The remote control's signal has to reach a receiver inside the camera's base, and the opening in front of it needs a window. Heights are from the table, distances from the base's centre.

The opening goes straight back through the front wall. It is a trapezoid 26.8 mm wide at its top edge (18 mm up) and 8 mm high, with sides at 62° and corners of 0.6 mm above and 4 mm below. The wall is 2 mm thick and leans outward: its outside passes 58.5 mm out at a height of 10.5 mm and 65 mm out at 20.5 mm. The receiver sits centred behind.

The window should hide the inside and must not push out or fall in when a finger presses it. It can be fitted from inside, before the base is closed. Dry offices; 100,000 a year.

The window must pass infrared yet look black, so it is moulded in dark-tinted PC in a polished tool.

It goes in from behind. A flange 1.2 mm thick reaches 1.5 mm beyond the opening all round and follows the wall's inside. It stops the window from pushing out and gives the adhesive its area.

The front part fills the opening with 0.1 to 0.2 mm of play a side and has 1° of draft, narrowing outward, so that it enters easily. Its face has two flat facets. They lie nearly flush with the wall at the top and bottom edges and meet in a ridge about 1 mm proud.

A solid block would sink as it cools and absorb more of the signal. The back is therefore hollow, which leaves a skin of roughly 1.4 to 2 mm. The mould parts on a slant through the flange, and the gate is on the flange's upper edge, out of sight.

The part in CadQuery (millimetres):

```python
"""Infrared window."""

import math
import cadquery as cq

WALL = 2
DRAFT = 1
WIDTH, DEPTH = 131, 130
FLOOR = 1
RIM = 20.5
BOWL = ((50, FLOOR, 3), (59, 10.5, 3), (WIDTH / 2, RIM, 3))
WINDOW_W, WINDOW_H, WINDOW_Z, WINDOW_ANGLE = 26.8, 8, 14, 62
WINDOW_FACE = ((-64.4, 20), (-61.8, 13.3), (-56, 8))  # its two facets: (y, z)


def plan(half, z, n):
    """The base's outline at one height: a superellipse."""
    turns = [math.radians(a) for a in range(0, 360, 10)]
    radii = [half / (abs(math.cos(t)) ** n + abs(math.sin(t)) ** n) ** (1 / n) for t in turns]
    points = [cq.Vector(r * math.cos(t), r * math.sin(t) * DEPTH / WIDTH, z) for r, t in zip(radii, turns)]
    edge = cq.Edge.makeSpline(points, periodic=True, parameters=list(range(len(points) + 1)))
    return cq.Wire.assembleEdges([edge])


def pillow(rows, inset=0):
    """The solid through rows, its side moved in by inset."""
    slopes = [math.atan2(b[0] - a[0], b[1] - a[1]) for a, b in zip(rows[:1] + rows, rows[1:] + rows[-1:])]
    wires = [plan(half - inset * math.cos(s), z + inset * math.sin(s), n) for (half, z, n), s in zip(rows, slopes)]
    return cq.Workplane(obj=cq.Solid.makeLoft(wires))


def window_prism(more, taper=0):
    """The window's outline, larger by more at y = -60, drawn at its back and extruded outwards."""
    more += 9 * math.tan(math.radians(taper))
    width = WINDOW_W + 2 * more / math.tan(math.radians(WINDOW_ANGLE / 2))
    outline = (
        cq.Sketch()
        .trapezoid(width, WINDOW_H + 2 * more, WINDOW_ANGLE, angle=180)
        .vertices("<Y")
        .fillet(4 + more)
        .reset()
    )
    if 0.6 + more > 0:
        outline = outline.vertices(">Y").fillet(0.6 + more).reset()
    return (
        cq.Workplane("XZ", origin=(0, -60 + 9, WINDOW_Z))
        .placeSketch(outline)
        .extrude(12 + 9, taper=taper)
    )


def window_pane(inset):
    """The part that fills the bowl's opening, or with inset a skin parallel to it."""
    points = [(y + 1.4 * inset, z) for y, z in WINDOW_FACE]
    points += [(-50, WINDOW_FACE[-1][1]), (-50, WINDOW_FACE[0][1])]
    return (
        cq.Workplane("YZ")
        .polyline(points)
        .close()
        .extrude(WINDOW_W, both=True)
        .intersect(window_prism(-0.15 - inset, DRAFT))
    )


window = (
    window_pane(0)
    .union(window_prism(1.5).intersect(pillow(BOWL, WALL)))  # flange
    .cut(pillow(BOWL, WALL + 1.2))
    .cut(window_pane(1.5))  # hollow back
)

result = window
```
